- Closes the cable channel in the side of a 50 mm thick bracket, which lifts a rotor arm above a vehicle's roof.
- Datum: the bracket's inner foot corner; outward, then up, in mm.
- Bracket outline: (0, 0), (120, 0), (120, 111), (148, 182), (303, 182), (303, 238), (125, 238), (72, 206), (43, 121), (0, 121), corners rounded.
- Round the open channel, a flat rim of at least 7 mm remains.
- The arm's hinge block grips the bracket from 215 outward and covers the channel there.
- The roof skin meets the bracket at a height of 66 at its outer edge, and 109 at its inner one. Below the roof, cables must be able to enter the channel.
- Rain and rotor wash; the bracket carries all arm loads.
- Two for each vehicle, 200 a year.

The bracket does the carrying, so the cover only keeps out rain and wash. A flat 1 mm sheet of 5052 does that, cut by laser, anodised and bonded to the rim.

Its edge follows the bracket's own outline instead of the channel's. The bond then has the full 7 mm or more of rim along both sides of the channel, and no step shows inside the outline. Screws would need threads in that narrow rim.

Outward it stops at 214.5 mm, half a millimetre short of the hinge block. The channel is open behind that gap for about 25 mm of its height, so the sheet alone doesn't keep the rain out there. Once the hinge block is bolted on, a 3 mm bead of neutral silicone closes the gap, along the whole corner between sheet and block. It is laid at assembly, so the model shows the sheet only. Whenever the block comes off, the bead is cut, and a new one is laid afterwards. Downward it ends at a height of 61 mm. That is 5 mm below the roof's surface at the lowest point, so no open channel shows above the roof, while the cables below still have a free way in.

The sheet is flat and has no features on either face, so one pattern serves both sides of the vehicle, turned over.

The model, in OpenSCAD:

```openscad
// Riser cover. x points outward from the vehicle's middle, y up from the ground; the bracket's inner foot corner is at x = 95, y = 1679.

$fn = 96;

PANEL = 1;
ARM_Z = 1648;
HIGH_Z = 1889;
MIDDLE_HINGE_R = 450;
SPAR = [50, 56, 3];
HUB_PLATE = 3;
HUB_TOP = ARM_Z + SPAR[1] / 2 + HUB_PLATE;
RISER_FOOT = [95, 215];
RISER_SHOULDER = 1800;
ROOT_LENGTH = 140;
SPAR_END_X = -52;

RISER_TIP = MIDDLE_HINGE_R + SPAR_END_X;
RISER_LOW = HIGH_Z - SPAR[1] / 2;
RISER_HIGH = HIGH_Z + SPAR[1] / 2;
RISER_COVER = [1740, MIDDLE_HINGE_R - ROOT_LENGTH - 0.5];      // its lower and its outer edge; silicone closes the gap to the hinge block

function xy(c) = [c[0], c[1]];
function unit(v) = v / norm(v);

// The points of an arc of radius r that rounds corner p between its neighbours a and b.
function corner_arc(a, p, b, r) =
    let (
        u = unit(a - p),
        v = unit(b - p),
        half = acos(u * v) / 2,
        centre = p + unit(u + v) * r / sin(half),
        start = p + u * r / tan(half) - centre,
        from = atan2(start[1], start[0]),
        sweep = (cross(u, v) < 0 ? 1 : -1) * (180 - 2 * half),
        steps = ceil(abs(sweep) * $fn / 360)
    )
    [for (i = [0 : steps]) centre + r * [cos(from + sweep * i / steps), sin(from + sweep * i / steps)]];

// A polygon; a third number rounds its corner.
module outline(corners) {
    n = len(corners);
    polygon([
        for (i = [0 : n - 1])
            let (c = corners[i])
            each len(c) > 2
                ? corner_arc(xy(corners[(i + n - 1) % n]), xy(c), xy(corners[(i + 1) % n]), c[2])
                : [c]
    ]);
}

module riser_outline() {
    outline([
        [RISER_FOOT[0], HUB_TOP],
        [RISER_FOOT[1], HUB_TOP],
        [RISER_FOOT[1], 1790, 12],
        [243, RISER_LOW, 12],
        [RISER_TIP, RISER_LOW],
        [RISER_TIP, RISER_HIGH],
        [220, RISER_HIGH, 25],
        [167, 1885, 25],
        [138, RISER_SHOULDER, 11],
        [RISER_FOOT[0], RISER_SHOULDER]
    ]);
}

linear_extrude(PANEL)
    intersection() {
        riser_outline();
        translate([0, RISER_COVER[0]])
            square([RISER_COVER[1], RISER_HIGH + 1 - RISER_COVER[0]]);
    }
```
